Design the shin frame of a prosthetic knee, 400 a year. From the knee axis, with X forward and Z up, it holds a 22 mm axle (22.2 in its left seat) whose flange on the left and nut on the right seat 30 mm out, and a knee head that needs 43.2 mm between the cheeks. A teardrop cap covers each end of the axle: 14.2 mm in radius, with a tail of 5 mm radius centred 20.5 mm forward. Under each tail a lead of the cell in the axle passes inward, and its plug needs a 5 mm hole at X 21, Z 0. The damper's lower pivot is at X -2, Z -187. Two 15 mm pivot caps are pressed in there, with 19 mm rims seated 22.8 mm out. A 34 mm shin tube enters 37.5 mm deep from Z -277 and must clamp at any angle. An electronics bridge, rounded to 34.5 mm radius in front, stands at Z -26. From behind, 6.5 mm right of centre, a key reaches the damper between Z -200 and -172. The damper rocks 9 degrees and pushes axle and pivot apart with 8.5 kN; the forefoot adds 254 N m. Limits: 85 mm wide, 110 mm deep.

The frame is a hollow calf with precise seats at both ends. A sand casting in A356, aged to T6, gives the hollow, and milling then cuts axle seats, pivot bores, bridge seat and tube bore in the hard metal.

General walls are 3.3 mm. Each cheek grows to 8.4 mm, with an eye of 19 mm radius round the axle. Half the damper's force on its net section is 4,250 / (2 × 8 × 8.4) = 32 MPa, before bending.

The back is open above the calf, where the damper rocks. This leaves a weak waist, so a rib runs down each rear edge.

At the foot a 1.5 mm slit and two M5 screws close the bore on the tube. The slit ends in a 6 mm round hole to spread its stress, and the collar goes on above that hole. A slot behind admits the key. A recess in each cheek takes the cap and gives the axle's flange or nut its flat seat at 30 mm. Strength at eye and slit is to be proved by test.

The model, in build123d:

```python
"""Frame."""

import math
from functools import cache
from build123d import *

PIVOT = (-2, -187)  # lower damper pivot
LEAD = 0.4  # lead-in chamfer
DRAFT = 1
SLIT = 1.5
HEAD_W = 42
AXLE_D = 22
AXLE_GRIP = 0.03
AXLE_STEP_D = 22.2  # in the left cheek, so that the raceway passes it freely
THRUST_T = 1.5
THRUST_SUNK = 1
END_PLAY = 0.1
FRAME_ROWS = [
    (-282, 22, -22, 22, 0, 2, 2),
    (-257, 22, -22, 22, 0, 2, 2),
    (-237, 22, -22, 22, 0, 2, 2),
    (-212, 23.5, -27.5, 23, -1, 2.2, 2.5),
    (-185, 26, -35.5, 24, -2, 2.4, 2.9),
    (-155, 29, -44.5, 25, -3, 2.5, 3.2),
    (-125, 32, -50, 26, -3, 2.6, 3.5),
    (-95, 34.5, -53, 28, -3, 2.6, 3.6),
    (-60, 37, -55, 30, -1, 2.6, 3.6),
    (-30, 39, -56, 31.5, 0, 2.6, 3.6),
    (-4, 40, -57, 32, 1, 2.6, 3.6),
    (22, 40, -58, 32, 1, 2.6, 3.6),
]
FRAME_END, RIM_Z, RIM_R, BROW_R = -277, 16, 1.5, 6
CHEEK_R = 19
FRAME_WALL, STOCK = 3.3, 1.5
BACK_EDGE = ((-15.3, -13), (-9.7, -23), (-7, -35), (-9, -48), (-14, -60), (-22, -72), (-33, -86), (-43, -98), (-50, -103), (-62, -106))  # from the cheek down to the calf
CHEEK_Y, CHEEK_SLOPE = HEAD_W / 2 - THRUST_SUNK + THRUST_T + END_PLAY, 22  # each cheek's inner face, and its run-out into the wall
WAIST_RIB = ((-20, -8), (4, -8), (-1, -45), (-16, -72), (-32, -90), (-45, -90))  # inside each wall, from the cheek down its rear edge
WAIST_Y, WAIST_RUN = 22.8, 1  # its face under the cheek, and the degrees by which it runs out downward
COLLAR_TOP, COLLAR_FLARE = -214, (8, 35)  # the tube's collar goes on past the end of the slit
GROOVES, GROOVE_W, GROOVE_DEPTH = ((-9, -89, -95), (-15.5, -95, -106), (-21.5, -101, -122), (-28.5, -107, -148)), 2.5, 0.8  # x, top, bottom
TEAR_R, TAIL_X, TAIL_R, TEAR_BLEND = 14.2, 20.5, 5, 8  # the tail is level with the axis, so one cap fits both sides
TEAR_FLOOR, TEAR_KNEE, TEAR_SLOPE, TEAR_PLAY = 30, 16, 20, 0.5
LEAD_HOLE = 5  # passes the plug of a cell's lead
LEDGE_X, LEDGE_Y, LEDGE_T, LAND_X, SEAT_R, SEAT_FILLET, GLUE = 19.7, 14, 6, 24, 6.2, 0.5, 0.1  # the bridge's seat
DISH_D = 19
DISH_BODY_D = 15
DISH_GRIP = 0.03
DISH_SEAT = 22.8
BOSS_D = 22
BOSS_Y = 18
ACCESS_Z, ACCESS_W = (-200, -172), 6  # slot for the ball-end key of the flexion throttle
TUBE_D = 34
CLAMP_L, CLAMP_PLAY, CLAMP_LIP_D, CLAMP_LIP = 37.5, 0.04, 30, 4
EAR_X, EAR_W, EAR_H, CLAMP_SCREW_X, CLAMP_SCREW_Z, SPOT_FACE = -31, 16, 38, -26.5, (10, 30), (10, 1)
SLIT_SAW, SLIT_END, SLIT_HOLE, SLIT_HOLE_Z = 100, (-42, -270), 6, -225  # the slit runs out in a round hole
BRIDGE_FRONT = 34.3
BRIDGE_R = 34.5
BRIDGE_FOOT = -26
SHELF_X = 18
COLUMN_Y = 6.5
UP = (Align.CENTER, Align.CENTER, Align.MIN)
DOWN = (Align.CENTER, Align.CENTER, Align.MAX)
SIDES = (-1, 1)  # the wearer's right, then left


def tan(degrees):
    return math.tan(math.radians(degrees))


def polar(radius, degrees, centre=(0, 0)):
    return centre[0] + radius * math.cos(math.radians(degrees)), centre[1] + radius * math.sin(math.radians(degrees))


def across(y):
    """The side view's plane at y: x forward, its y up, its normal to the wearer's right."""
    return Plane.XZ.offset(-y)


def outward(side, y, x=0, z=0):
    """A place on that side at y from the middle, its Z pointing out."""
    return Pos(x, side * y, z) * Rot(-90 * side, 0, 0)


def half_section(*points):
    """The outline, as radius and height, of a piece that is revolved about Z."""
    return Plane.XZ * Face(Wire.make_polygon(points))


def lead_in(radius, z, way=1):
    """Half section of the chamfer at the mouth of a bore; way points into the bore."""
    return half_section((0, z), (radius + LEAD, z), (radius, z + way * LEAD), (0, z + way * LEAD))


def oval(z, front, rear, half, mid, n_front, n_rear, draft=0):
    """A section of the frame: two halves that lean away from the parting by the draft."""
    points = []
    for k in range(17):
        c, s = polar(1, k * 180 / 16)
        n, reach = (n_front, front - mid) if c > 0 else (n_rear, mid - rear)
        out = (abs(c) ** n + abs(s) ** n) ** (-1 / n)
        points.append((mid + (reach - tan(draft) * half * out * s) * out * c, half * out * s))
    step = half * math.pi / 16
    return Face(Wire([
        Edge.make_spline([Vector(x, side * y, z) for x, y in points], [Vector(-tan(draft), side, 0) * step, Vector(-tan(draft), -side, 0) * step], parameters=list(range(17)), scale=False)
        for side in (1, -1)]))


def teardrop(grow):
    """The outline of an axis cap."""
    with BuildSketch() as outline:
        Circle(TEAR_R + grow)
        with Locations((TAIL_X / 2, 0)):
            SlotCenterToCenter(TAIL_X, 2 * (TAIL_R + grow))
        fillet(outline.vertices().filter_by_position(Axis.X, TEAR_R / 2, TEAR_R + 3), TEAR_BLEND - grow)
    return outline.sketch


def tear_floor(reach=40):
    """In plan, x forward and y outward from the recess's floor: all that lies outside of it. The tail slopes with the frame."""
    return Face(Wire.make_polygon([(-reach, 0), (TEAR_KNEE, 0), (reach, (TEAR_KNEE - reach) * tan(TEAR_SLOPE)), (reach, reach), (-reach, reach)]))


@cache
def frame_skin(inset=0):
    with BuildPart() as skin:
        loft([oval(z, front - inset, rear + inset, half - inset, mid, nf, nr, 1.5 * DRAFT) for z, front, rear, half, mid, nf, nr in FRAME_ROWS])
    return skin.part


BRIDGE_CENTRE = (BRIDGE_FRONT - BRIDGE_R, 0)
TUBE_SEAT_Z = FRAME_END + CLAMP_L
LEAD_HOLE_AT = (TAIL_X + 0.5, 0)


@cache
def frame_core():
    """The frame's inside as cast, with the tube's collar, pads and ribs for the cheeks, bosses for the lower pivot, and lands and ledges for the bridge."""
    (low, *_), (high, front, _, half, *_) = FRAME_ROWS[0], FRAME_ROWS[-1]
    lip, ledge, pad_r = TUBE_SEAT_Z + CLAMP_LIP, BRIDGE_FOOT + STOCK, CHEEK_R - STOCK / tan(CHEEK_SLOPE)
    collar = CLAMP_LIP_D / 2 + (COLLAR_TOP - lip) * tan(COLLAR_FLARE[0])
    with BuildPart() as lands:
        with BuildSketch(across(LEDGE_Y)):
            Polygon((LAND_X, high + 1), (LAND_X, ledge), (LEDGE_X, ledge), (LEDGE_X, ledge - LEDGE_T), (front, ledge - LEDGE_T - 2 * (front - LEDGE_X)), (front, high + 1), align=None)
        extrude(amount=half - LEDGE_Y, dir=(0, 1, 0))
        with Locations((*BRIDGE_CENTRE, ledge)):
            Cylinder(BRIDGE_R - STOCK, high + 2 - ledge, align=UP, mode=Mode.SUBTRACT)
        with BuildSketch(Plane(Pos(0, WAIST_Y, -CHEEK_R) * Rot(WAIST_RUN, 0, 0) * Pos(0, 0, CHEEK_R) * Plane.XZ.location)):
            Polygon(*WAIST_RIB[::-1], align=None)
        extrude(amount=-9, taper=-55)
        mirror(about=Plane.XZ)
    with BuildPart() as core:
        add(frame_skin(FRAME_WALL))
        revolve(half_section((CLAMP_LIP_D / 2, low - 1), (half, low - 1), (half, COLLAR_TOP + (half - collar) / tan(COLLAR_FLARE[1])), (collar, COLLAR_TOP), (CLAMP_LIP_D / 2, lip)), Axis.Z, mode=Mode.SUBTRACT)
        with Locations(*[outward(side, CHEEK_Y - STOCK) for side in SIDES]):
            Cone(pad_r, pad_r + 10 / tan(CHEEK_SLOPE), 10, align=UP, mode=Mode.SUBTRACT)
        with Locations(*[outward(side, BOSS_Y, *PIVOT) for side in SIDES]):
            Cone(BOSS_D / 2, BOSS_D / 2 + 8, 6, align=UP, mode=Mode.SUBTRACT)
        add(lands.part, mode=Mode.SUBTRACT)
    return core.part


def frame_outline():
    """Side view of the casting."""
    brow, heel, end = (math.sqrt(CHEEK_R ** 2 - RIM_Z ** 2), RIM_Z), polar(CHEEK_R, 190), FRAME_END - 2 * STOCK
    with BuildSketch(Plane.XZ) as outline:
        with BuildLine():
            ThreePointArc(brow, polar(CHEEK_R, 135), heel)
            Spline(heel, *BACK_EDGE, tangents=(polar(1, 280), polar(1, 190)))
            Polyline(BACK_EDGE[-1], (BACK_EDGE[-1][0], end), (50, end), (50, RIM_Z), brow)
        make_face()
        fillet(outline.vertices().sort_by_distance((brow[0], 0, brow[1]))[0], BROW_R)
    return outline.sketch


@cache
def cap_recess():
    """On the left side, down to its finished floor."""
    with BuildPart() as recess:
        extrude(across(TEAR_FLOOR - 6) * teardrop(TEAR_PLAY - 6 * tan(2 * DRAFT)), -12, taper=-2 * DRAFT)
        extrude(Pos(0, TEAR_FLOOR, 0) * tear_floor(), 20, both=True, mode=Mode.INTERSECT)
    return recess.part


@cache
def frame_form():
    """The casting's outside, filled: its rim is rounded, and the clamp's ear stands behind its lower end."""
    with BuildPart() as form:
        add(frame_skin())
        extrude(frame_outline(), 40, taper=DRAFT, mode=Mode.INTERSECT)
        rim = form.edges().filter_by(lambda e: e.center().Z > BACK_EDGE[-1][1] and e.bounding_box().size.X > 1 and e.bounding_box().size.Y > 0.001 and e.bounding_box().size.Z < -BACK_EDGE[-1][1])
        fillet(rim, RIM_R)
        with BuildSketch(Plane.XZ) as ear:
            foot, root = FRAME_END - STOCK, -TUBE_D / 2
            Polygon((root, foot), (root, FRAME_END + EAR_H + root - EAR_X), (EAR_X, FRAME_END + EAR_H - 3), (EAR_X, foot), align=None)
            fillet(ear.vertices().sort_by_distance((EAR_X, 0, FRAME_END + EAR_H))[0], 5)
        extrude(amount=EAR_W / 2, taper=1.5 * DRAFT)
        mirror(about=Plane.XZ)
    return form.part


def bridge_outline(rear=SHELF_X, grow=0):
    """In plan, across its feet; grown by the glue line, it is the bridge's seat."""
    with BuildSketch() as outline:
        with Locations(BRIDGE_CENTRE):
            Circle(BRIDGE_R + grow)
        with Locations((rear, 0)):
            Rectangle(2 * BRIDGE_R, 2 * (CHEEK_Y - GLUE + grow), align=(Align.MIN, Align.CENTER), mode=Mode.INTERSECT)
        fillet(outline.vertices().filter_by_position(Axis.X, rear + 1, BRIDGE_FRONT - 1), SEAT_R - GLUE + grow)
    return outline.sketch


@cache
def bridge_seat():
    with BuildPart() as seat:
        extrude(Plane.XY.offset(BRIDGE_FOOT) * bridge_outline(0, GLUE), RIM_Z + 5 - BRIDGE_FOOT)
        fillet(seat.edges().group_by(Axis.Z)[0].filter_by(lambda e: e.center().X > 1), SEAT_FILLET)
    return seat.part


AXLE_SEATS = {-1: AXLE_D - AXLE_GRIP, 1: AXLE_STEP_D - AXLE_GRIP}
DISH_BORE, TUBE_SEAT_D, EAR_Y = DISH_BODY_D - DISH_GRIP, TUBE_D + CLAMP_PLAY, EAR_W / 2 - SPOT_FACE[1]
CLAMP_SCREWS = [(CLAMP_SCREW_X, FRAME_END + z) for z in CLAMP_SCREW_Z]


@cache
def frame_grooves():
    with BuildPart() as grooves:
        with BuildSketch(across(0)):
            for x, top, bottom in GROOVES:
                with Locations((x, (top + bottom) / 2)):
                    SlotOverall(top - bottom, GROOVE_W, rotation=90)
        extrude(amount=35, both=True)
        add(frame_skin(GROOVE_DEPTH), mode=Mode.SUBTRACT)
    return grooves.solids()


@cache
def make_frame():
    with BuildPart() as frame:
        add(frame_form())
        add(frame_core(), mode=Mode.SUBTRACT)
        add([cap_recess(), cap_recess().mirror(Plane.XZ), *frame_grooves()], mode=Mode.SUBTRACT)
        split(bisect_by=Plane.XY.offset(FRAME_END))
        with Locations(across(0)):  # the cheeks' inner faces
            Cylinder(CHEEK_R + 1, 2 * CHEEK_Y, mode=Mode.SUBTRACT)
        add(bridge_seat(), mode=Mode.SUBTRACT)
        for side in SIDES:
            for place, d, depth in ((outward(side, TEAR_FLOOR), AXLE_SEATS[side], TEAR_FLOOR), (outward(side, DISH_SEAT, *PIVOT), DISH_BORE, DISH_SEAT)):
                with Locations(place):
                    Cylinder(d / 2, depth, align=DOWN, mode=Mode.SUBTRACT)
                revolve(place * lead_in(d / 2, 0, -1), Axis(place), mode=Mode.SUBTRACT)
            with Locations(outward(side, DISH_SEAT, *PIVOT)):
                Cylinder(DISH_D / 2 + 0.1, 5, align=UP, mode=Mode.SUBTRACT)
            with Locations(outward(side, CHEEK_Y - 3, *LEAD_HOLE_AT)):
                Cylinder(LEAD_HOLE / 2, 12, align=UP, mode=Mode.SUBTRACT)
        with Locations((0, 0, FRAME_END)):  # the tube's clamp
            Cylinder(TUBE_SEAT_D / 2, CLAMP_L, align=UP, mode=Mode.SUBTRACT)
        revolve(lead_in(TUBE_SEAT_D / 2, FRAME_END), Axis.Z, mode=Mode.SUBTRACT)
        with BuildSketch(Plane.XZ):
            with Locations((SLIT_END[0], SLIT_END[1] - CLAMP_L / 2)):
                SlotCenterToCenter(CLAMP_L, SLIT_SAW, rotation=90)
        extrude(amount=SLIT / 2, both=True, mode=Mode.SUBTRACT)
        for d, side in ((5.5, 1), (5, -1)):  # clearance in the left ear, M5 in the right
            with Locations(*[outward(side, 0, *screw) for screw in CLAMP_SCREWS]):
                Cylinder(d / 2, EAR_W, align=UP, mode=Mode.SUBTRACT)
        with Locations(*[outward(1, EAR_Y, *screw) for screw in CLAMP_SCREWS]):
            Cylinder(SPOT_FACE[0] / 2, EAR_W, align=UP, mode=Mode.SUBTRACT)
        with BuildSketch(Plane.YZ.offset(1 - CLAMP_LIP_D / 2)):
            with Locations((0, SLIT_HOLE_Z)):
                Circle(SLIT_HOLE / 2)
            with Locations((-COLUMN_Y, sum(ACCESS_Z) / 2)):
                SlotOverall(ACCESS_Z[1] - ACCESS_Z[0], ACCESS_W, rotation=90)
        extrude(amount=-40, mode=Mode.SUBTRACT)
    return frame.part


result = make_frame()
```
